The front end of a boom tube has a sloping nose, and its open front needs a cover against drips and knocks.

Two aluminium cheeks, 3 mm thick, stand with their inner faces 70 mm apart. Take as datum the point midway between them, level with the tube's top and 20 mm ahead of its end. Their front edges fall from 8 mm ahead and 8 mm below that point to 142 mm ahead and 121 mm below. The underside must stay open, since a cable hose leaves there on one of the two noses. Somebody may push on the cover with 100 N. It moves with the boom's tip, so spare the weight. Four a year.

The slope between the two parallel cheeks is flat, so a flat rectangle covers it, and one fold carries the plate back over the gap behind. It is laser-cut from 3 mm 6061-T6, the cheeks' own kind and thickness, which makes the weld even on both sides.

The width is 70 mm, to fit between the cheeks. Their sloping edges are 175 mm long; the plate's slope is 173 mm up to the fold's corner, so it covers theirs and leaves the underside open for the hose. With its lip the plate weighs about 0.11 kg.

The slope alone wouldn't keep drips out. It begins 9 mm ahead of the datum and the tube ends 20 mm behind it, so a gap 29 mm long and 70 mm wide would stay open on top. A lip closes it: the plate is folded by 42 degrees and runs back level, with its underside at the height of the cheeks' top edges, 8 mm below the tube's top. It reaches 28.5 mm back from the fold's corner, which leaves 0.5 mm to the tube's end for the weld. The fold's inner radius is 9 mm, three times the thickness, because 6061-T6 cracks in a sharp fold. The lip is welded to both cheeks and across the tube's end, which also closes the 2 mm slit under the tube's 3 mm top wall. On the nose that has the outrigger above it, this is done before the outrigger goes on, and the bead stays below the tube's top. The lip adds about 0.02 kg.

A 100 N push in the middle, with the plate treated as simply resting on the cheeks, gives 100 × 70 / 4 = 1750 N mm. On a strip only 70 mm long that is 17 MPa. On the lip's 25 mm flat alone it is 47 MPa, under half of the 100 MPa or so that 6061-T6 keeps beside a weld. So 3 mm is stiff enough to be leaned on.

The model, in CadQuery:

```python
"""Nose plate, drawn with its slope lying flat.

The origin is the brief's datum: x runs across the nose, y forward and down at 42 degrees, and z outward.
"""

import math

import cadquery as cq

INNER = (70, 70, 3)
NOSE_T = 3
NOSE_SLOPE = 42
FOLD_Y, FOLD_R = 15.5, 9  # where the fold meets the slope, and its inner radius
LIP = 25  # flat length behind the fold; it ends 0.5 short of the tube, for the weld


def fold_point(r, angle, back=0):
    """The (y, z) point at radius r and angle round the fold, then back along the tangent."""
    a = math.radians(angle)
    return (
        FOLD_Y - r * math.sin(a) - back * math.cos(a),
        -FOLD_R + r * math.cos(a) - back * math.sin(a),
    )


outer_r = FOLD_R + NOSE_T

result = (
    cq.Workplane("YZ")
    .moveTo(185, 0)
    .lineTo(FOLD_Y, 0)
    .threePointArc(fold_point(FOLD_R, NOSE_SLOPE / 2), fold_point(FOLD_R, NOSE_SLOPE))
    .lineTo(*fold_point(FOLD_R, NOSE_SLOPE, LIP))  # the lip's underside, level on the boom
    .lineTo(*fold_point(outer_r, NOSE_SLOPE, LIP))
    .lineTo(*fold_point(outer_r, NOSE_SLOPE))
    .threePointArc(fold_point(outer_r, NOSE_SLOPE / 2), (FOLD_Y, NOSE_T))
    .lineTo(185, NOSE_T)
    .close()
    .extrude(INNER[0] / 2, both=True)
)
```
